- Holds two encoder read heads above the circuit board in a robot's elbow joint, and steadies the end of a thin wire tube.
- Datum: the joint's axis; angles run from the side where the wires come up.
- Support: four M3 posts at radius 49.5 mm, at 45°, 135°, 225° and 315°. More posts screw in from above and clamp the part.
- A flanged ball bearing on the tube, 21 mm outside diameter, is bonded in on the axis. Tube and read heads must be concentric, although the posts' positions vary by a tenth or two.
- Read heads, one on each face: shared M2 screws, 23 mm out from the axis along the 90° line and 4 mm each side of it.
- A clinched M3 standoff for a cable tie: 4.2 mm hole at radius 19 mm, 0°.
- The chamber is 108.6 mm across. Plugs on the board below must stay within reach.
- A brake solenoid, 13 mm wide, stands on the board at 180°, 23.7 to 34.7 mm from the axis, and rises past the part.
- Loads: a few newtons from wires.
- 1,500 a year.

Wires and read heads weigh little, so 2 mm of 5052 sheet is enough, and a laser cuts the whole outline. Only the bearing's seat is bored, to 21.02 mm.

A full disc would cover the board's plugs and hit the solenoid. I keep a 40 mm hub and run four 8 mm arms out to the posts, with open space between them. The arms end at radius 53.5 mm, which leaves 0.8 mm to the chamber wall.

The bearing has to set the position, not the posts. Their holes are 3.4 mm for M3 screws, so the plate can shift 0.2 mm any way while it centres on the tube, and is then clamped.

A 15 mm wide tongue at 90° carries both read heads on the same two screws, which keeps them in line. A shorter, 10 mm wide tongue at 0° takes the standoff.

The part in CadQuery (millimetres):

```python
"""Elbow top plate."""

import cadquery as cq

SEAT_PLAY = 0.02  # of a seat in which a ring must slide
CLEARANCE = {2: 2.4, 3: 3.4}
POST_M = 3
STANDOFF_D = 4.2
TOP_PLATE_T, TOP_PLATE_ARM = 2, 8
READER_L, READER_W, READER_HOLES, READER_SCREW_X = 14, 14, 8, 9.5
HUB_WALL = 2.5

posts, post_r = 4, 49.5
tail_d = 22
thin_d = 21
reader_angle = 90
bus_x = 36
reader_r = tail_d / 2 + HUB_WALL
top_tie_x = bus_x / 2 + 1


def top_plate():
    """Its bearing centres it on the wire tube before the posts clamp it."""
    hub = tail_d / 2 + 9
    plate = cq.Workplane("XY").circle(hub).extrude(TOP_PLATE_T)
    for k in range(posts // 2):
        arm = (
            cq.Workplane("XY")
            .slot2D(2 * post_r + TOP_PLATE_ARM, TOP_PLATE_ARM, (k + 0.5) * 360 / posts)
            .extrude(TOP_PLATE_T)
        )
        plate = plate.union(arm)
    reader_pad = (
        cq.Workplane("XY")
        .box(reader_r + READER_L, READER_W + 1, TOP_PLATE_T, centered=(False, True, False))
        .edges("|Z")
        .fillet(2)
        .rotate((0, 0, 0), (0, 0, 1), reader_angle)
    )
    tie = (
        cq.Workplane("XY")
        .center(top_tie_x / 2, 0)
        .slot2D(top_tie_x + TOP_PLATE_ARM + 2, TOP_PLATE_ARM + 2)
        .extrude(TOP_PLATE_T)
    )
    return (
        plate.union(reader_pad)
        .union(tie)
        .pushPoints([(0, 0)])
        .circle((thin_d + SEAT_PLAY) / 2)
        .cutThruAll()
        .pushPoints([(top_tie_x, 0)])
        .circle(STANDOFF_D / 2)
        .cutThruAll()
        .polarArray(post_r, 180 / posts, 360, posts)
        .circle(CLEARANCE[POST_M] / 2)
        .cutThruAll()
        .copyWorkplane(cq.Workplane("XY").transformed(rotate=(0, 0, reader_angle)))
        .pushPoints([(reader_r + READER_SCREW_X, side * READER_HOLES / 2) for side in (-1, 1)])
        .circle(CLEARANCE[2] / 2)
        .cutThruAll()
    )


result = top_plate()
```
